A therapist starts and stops an exoskeleton's steps with a small wired hand control. Design its body; a separate flat lid carries the buttons. Sixty a year.

Datum: the middle of the lid's seat.
- The lid has clearance holes for M3 screws at (±18, ±18). It will be opened for repairs, so the threads must last.
- Four push buttons sit on a 28 mm circle, at 0, 90, 180 and 270 degrees. Their bodies are 10 mm across and reach 13 mm into the case, with leads below.
- The 5 mm cord enters through an M16 gland opposite the lid. Its thread is 8 mm long, and the nut inside is 4 mm thick and 22 mm across corners.
- It is held in one hand, put down on floors and benches where it mustn't roll, and sometimes dropped.

It mustn't roll, so the body is a hexagon, 59 mm across flats, with 8 mm corner radii that sit well in the palm. At 58 mm long it leaves ample room between the buttons and the gland's nut for slack in the leads.

Sixty a year suits nylon powder printing: no mould, and PA12 survives drops. Walls are 2 mm. The floor is 3 mm because the gland pulls on it, and with the 4 mm nut it still fits the gland's 8 mm thread. The gland's hole is 16.5 mm.

Four 8 mm posts rise from the floor to the lid. They run into the side walls, which steadies them and stiffens the case. Each has a 4 mm hole, 7 mm deep, for a melted-in M3 insert, since threads cut straight into nylon would wear out with repeated opening. The floor's outer edge is rounded to 3 mm for the hand. The case is dyed black.

The part in OpenSCAD (millimetres):

```openscad
// Pendant case. z runs from the middle of the floor's outer face toward the lid; the brief's datum, the middle of the lid's seat, is at z = 58.

$fn = 96;
eps = 0.01;

WALL = 2;

function grid(length, width) =
    [for (k = [[1, -1], [1, 1], [-1, 1], [-1, -1]]) [k[0] * length / 2, k[1] * width / 2]];

PORT_WALL = 3;
PENDANT_FLATS = 59;
PENDANT_LENGTH = 58;
PENDANT_SCREWS = grid(36, 36);
PENDANT_CORNER_R = 8;
PENDANT_FILLET = 3;

POST_D = 8;
SCREW_D = 4;
SCREW_DEPTH = 7;
PORT_D = 16.5;

// Places children at the centres of the six corner rounds.
module at_corners() {
    for (k = [0:5])
        rotate(k * 60)
            translate([(PENDANT_FLATS / 2 - PENDANT_CORNER_R) / cos(30), 0])
                children();
}

module pendant_section(inset = 0) {
    hull()
        at_corners()
            circle(PENDANT_CORNER_R - inset);
}

// A corner round with its bottom edge filleted.
module corner_post() {
    rotate_extrude()
        polygon(concat(
            [[0, 0]],
            [for (k = [0:24])
                let (a = -90 + k * 90 / 24)
                [PENDANT_CORNER_R - PENDANT_FILLET + PENDANT_FILLET * cos(a),
                 PENDANT_FILLET + PENDANT_FILLET * sin(a)]],
            [[PENDANT_CORNER_R, PENDANT_LENGTH], [0, PENDANT_LENGTH]]
        ));
}

module discs(points, d) {
    for (p = points)
        translate(p)
            circle(d = d);
}

module case() {
    difference() {
        hull()
            at_corners()
                corner_post();

        // Cavity, leaving the screw posts
        translate([0, 0, PORT_WALL])
            linear_extrude(PENDANT_LENGTH - PORT_WALL + eps)
                difference() {
                    pendant_section(WALL);
                    discs(PENDANT_SCREWS, POST_D);
                }

        // Screw holes
        translate([0, 0, PENDANT_LENGTH - SCREW_DEPTH])
            linear_extrude(SCREW_DEPTH + 2 * eps)
                discs(PENDANT_SCREWS, SCREW_D);

        // Port
        translate([0, 0, -eps])
            cylinder(d = PORT_D, h = PORT_WALL + 2 * eps);
    }
}

case();
```
